- Keeps damp out of the electronics room in a vending machine's door, where the removable back meets the door.
- Datum: middle of the door's width, at mid-thickness of the room's floor.
- The back is a flat sheet, 927 mm wide, with a folded lip at the top whose underside is at height 488. That lip closes the top edge.
- The room's floor is a 2 mm sheet on edge. It stops 4 mm short of the back.
- The door's end flanges have their inner faces at ±464.5, 1 mm beyond the back's edges.
- A rib at height 406, beside the right flange, stops 6.5 mm short of the back.
- The back is thin and must not bow; it comes off for repairs.
- 20 needed a year.

Three edges need sealing, so the seal is a U, cut in one piece from soft semi-closed foam and stuck to the back. One piece has no joints at the lower corners, where water would collect.

The foam is 6 mm thick. The floor's edge squeezes it to 4, while the rib still clears it by 0.5 mm. At about 5 kPa, the 929 × 2 mm edge pushes back with only 9 N, so the thin sheet stays flat.

The lower bar is 12 mm high and centred on the floor, which leaves 5 mm of foam above and below the edge for tolerance. The two legs are 6 mm wide. They overhang the sheet and press 1.5 mm into each end flange, which closes the 1 mm gaps at the sides. The legs end under the folded lip, which needs no foam along its length.

Its ends do need some. The lip is 2 mm thick and, like the sheet, stops 1 mm short of each end flange, so legs that ended at its underside over their full width would leave a hole of 1 × 2 mm in each top corner. The outer 2.5 mm of each leg therefore runs 3 mm further, to height 491: it fills the hole and presses 1 mm into the door's top flange, whose underside is at 490.

The model, in FreeCAD:

```python
"""Back seal. A U of foam on the door's back: it meets the door's floor, and reaches 1.5 into both end flanges.

The brief's datum is at x = 66.5, y = 470; y points up, and z = 0 is the face stuck to the back.
"""

import FreeCAD as App
import Part
from FreeCAD import Vector

SHEET = 2  # all folded panels
CAB_REAR = 533
SEAL_T = 6
DOOR_X = (-400, CAB_REAR)
DOOR_Z = (386, 962)
DOOR_FLOOR_Z = 469
BACK_SEAL_W = 12

(x0, x1), low, high = (DOOR_X[0] + 0.5, DOOR_X[1] - 0.5), DOOR_FLOOR_Z + (SHEET - BACK_SEAL_W) / 2, DOOR_Z[1] - 2 * SHEET
inner = x0 + SEAL_T, x1 - SEAL_T
lip = DOOR_X[0] + 3, DOOR_X[1] - 3  # the ends of the back's folded lip
top = DOOR_Z[1] - SHEET + 1  # past those ends, the legs reach 1 into the door's top flange
points = [
    (x0, top), (x0, low), (x1, low), (x1, top),
    (lip[1], top), (lip[1], high), (inner[1], high), (inner[1], low + BACK_SEAL_W),
    (inner[0], low + BACK_SEAL_W), (inner[0], high), (lip[0], high), (lip[0], top),
]
outline = Part.makePolygon([Vector(x, y, 0) for x, y in points + points[:1]])
seal = Part.Face(outline).extrude(Vector(0, 0, SEAL_T))
corners = [e for e in seal.Edges if abs(e.CenterOfMass.z - SEAL_T / 2) < 0.01]
seal = seal.makeFillet(1, corners)

result = seal
Part.show(result)
```
